- Two of these keep an open battery holder on the head of a toy robot arm, one along each long side.
- The holder stands on the frame's top face (height 0). Its bottom plate is 46 x 29.8 mm and 1.5 mm thick.
- Above the plate stand three cells a side, 14.3 mm across and 15 mm apart along the 46 mm, their axes 7.6 mm from the holder's centre line.
- Pegs of 7.7 mm rise from the frame 20 mm from that centre line, 10 mm to each side of the holder's middle. Each rises 3.6 mm and has two beads, 7.8 mm across and 3.2 mm above the frame, which snap into a groove in a hole.
- The loaded holder weighs 150 g, and the arm may be turned upside down or shaken.
- It must come off by hand to change cells.
- Quantity: 40,000 a year.

The holder has no fixing points, only its bottom plate, so I hold it by that. The clamp is a five-hole rod, 49.9 mm long, which lands on the given pegs and lies 0.15 mm from the plate's edge.

Upwards, two teeth hold it. They reach about 2.2 mm over the plate, with their undersides 0.1 mm above it. Each is 3 mm wide and sits where two round cells leave a gap, about 0.7 mm clear of them. Endways, a lug at each end of the rod reaches 4 mm round the holder, with 0.1 mm of play.

The holder weighs 1.5 N. Even if shaking makes that 15 N, each of the four teeth on two clamps takes 3.8 N if it pulls straight off the frame. Toward one clamp it is worse: the force acts 28 mm up and tips the holder about its far edge, some 28 mm from the teeth that hold it, so the other clamp takes all 15 N. That is 7.5 N a tooth, about 4 MPa at its root, which ABS carries easily. The clamps themselves stay down by the pegs' beads, which snap into the rod's holes; that grip is still to be tried, with a 15 N pull on the holder, first straight off the frame and then toward each clamp at half the holder's height. Pulling the rods off their pegs frees the holder without a tool. ABS is injection moulded in a tool that opens across the rod; its core rises under the teeth, so they need no slide.

The part in CadQuery (millimetres):

```python
"""Holder clamp. A rod beside the cell holder: a lug goes round each end, and two teeth reach over the bottom plate between the cells.
The origin is the middle of the rod's first hole; x runs along the rod and y toward the holder. The frame's top face lies at z = -5.1, 0.2 below the rod."""

import cadquery as cq

PITCH = 10
WIDE, THICK = 9.9, 9.8  # section of a rod
HALF, EDGE = THICK / 2, PITCH / 2  # from the middle of a cell to its face, and to where the next cell begins
DRAFT, POCKET_DRAFT = 0.6, 1.5
MOUTH, RING, RING_LENGTH, RING_WAIST = 7.6, 6.2, 2, 0.5  # a hole has two mouths and a narrow ring between them, drafted to its waist
SEAT = (PITCH - RING_LENGTH) / 2  # how far a peg enters a cell
LEAD_IN = 0.3
FLARE = 0.05
MOUTH_LEAD, THROAT, RAMP, GROOVE = 2.2, 2.8, 0.3, 7.72  # behind its throat a mouth has a groove of 1.6%, from which the core pin strips
TUBE = 9.7  # outside of the wall round a hole
POCKET, POCKET_WIDE, POCKET_RIB = 3, 7.3, 3.4  # depth and span of the pockets between the tubes, and the rib that parts them
SIDE = 2 * PITCH
CELLS = 5
CLAMP_LUG, CLAMP_TOOTH, CLAMP_PLAY = 4, (3, 2.4, 3), 0.1  # how far a lug reaches round the cell holder; width, reach and height of a tooth
HOLDER = (46, 29.8, 56)
HOLDER_PLATE = 1.5
CELL_PITCH = (15, 15.2)


def mouth():
    """Outline of a peg hole that opens toward +z on the face of a cell whose middle is the origin,
    with the groove into which the beads of a peg snap."""
    return [
        (0, EDGE),
        (MOUTH / 2 + FLARE, EDGE),
        (MOUTH / 2, EDGE - MOUTH_LEAD),
        (MOUTH / 2, EDGE - THROAT),
        (GROOVE / 2, EDGE - THROAT - RAMP),
        (MOUTH / 2, EDGE - THROAT - 2.5 * RAMP),
        (MOUTH / 2 - 0.01, EDGE - SEAT),
    ]


def lattice_hole():
    half = mouth() + [(RING / 2 + 0.02, RING_LENGTH / 2)]
    points = half + [(RING / 2, RING_WAIST)] + [(r, -z) for r, z in reversed(half)]
    return cq.Workplane("XZ").polyline(points).close().revolve(360, (0, 0), (0, 1))


def pockets():
    """The pockets between the tubes, from both faces of the rod."""
    outline = (
        cq.Sketch()
        .rarray(PITCH, (POCKET_WIDE + POCKET_RIB) / 2, CELLS - 1, 2)
        .rect(PITCH, (POCKET_WIDE - POCKET_RIB) / 2)
        .reset()
        .rarray(PITCH, 1, CELLS, 1)
        .circle(TUBE / 2, mode="s")
        .reset()
    )
    lower = (
        cq.Workplane("XY", origin=(SIDE, 0, -HALF))
        .placeSketch(outline)
        .extrude(POCKET, taper=POCKET_DRAFT)
    )
    return lower, lower.mirror("XY")


CLAMP_TEETH, CLAMP_TOOTH_Z = [SIDE + side * CELL_PITCH[0] / 2 for side in (-1, 1)], HALF - PITCH + HOLDER_PLATE + CLAMP_PLAY

# the rod and its lugs, drafted from the lower face
outer, inner = SIDE + WIDE / 2, HOLDER[0] / 2 + CLAMP_PLAY
back, front = -WIDE / 2, WIDE / 2
clamp = (
    cq.Workplane("XY", origin=(SIDE, 0, -HALF))
    .polyline([
        (-outer, back),
        (outer, back),
        (outer, front + CLAMP_LUG),
        (inner, front + CLAMP_LUG),
        (inner, front),
        (-inner, front),
        (-inner, front + CLAMP_LUG),
        (-outer, front + CLAMP_LUG),
    ])
    .close()
    .extrude(THICK, taper=DRAFT)
)

for pocket in pockets():
    clamp = clamp.cut(pocket)

hole = lattice_hole()
for k in range(CELLS):
    clamp = clamp.cut(hole.translate((k * PITCH, 0, 0)))

wide, reach, high = CLAMP_TOOTH
for x in CLAMP_TEETH:
    tooth = (
        cq.Workplane("YZ", origin=(x, WIDE / 2, CLAMP_TOOTH_Z))
        .polyline([(-0.2, 0), (reach - LEAD_IN, 0), (reach, LEAD_IN), (reach - 0.1, high / 2), (-0.2, high)])
        .close()
        .extrude(wide / 2, both=True)
    )
    clamp = clamp.union(tooth)

result = clamp
```
